Two matched angular contact bearings stand back to back on a 15 mm ground shaft, with 6 mm between them. A lock nut clamps their inner rings together, and this part carries that clamping force from one to the other. It turns with the shaft at up to 20,000 rpm.

The inner rings are 20.6 mm outside, and their seals begin at 20.9. Round this part stands a fixed ring, 26 mm inside and 6 mm wide, which parts the outer rings. The two widths must agree within 0.002 mm, because any difference changes the bearings' 25 N preload. We need 2,000 a year.

Equal width matters more than anything else here, so the shape is as plain as it can be: a ring with two parallel faces, 6 mm apart. It is turned from 100Cr6 with stock left on, hardened so that the clamped faces don't bed in, and ground together with the fixed ring as a pair.

The bore is 15.02, a slip fit on the shaft. The outside is 19.5, so the faces bear only on the inner rings, clear of the seals, and 3.25 mm stays free to the fixed ring. Edges broken by 0.3 mm keep burrs off the faces.

The model, in CadQuery:

```python
"""Inner spacer."""

import cadquery as cq

EDGE = 0.3  # broken edge
SLIP = 0.02  # play of a ground slip fit
FRONT_BORE = 15
SPACER_W = 6
INNER_SPACER_D = 19.5

bore = FRONT_BORE + SLIP
outside = INNER_SPACER_D
width = SPACER_W
edge = EDGE

result = (
    cq.Workplane("XY")
    .circle(outside / 2)
    .circle(bore / 2)
    .extrude(width)
    .edges("%CIRCLE")
    .chamfer(edge)
)
```
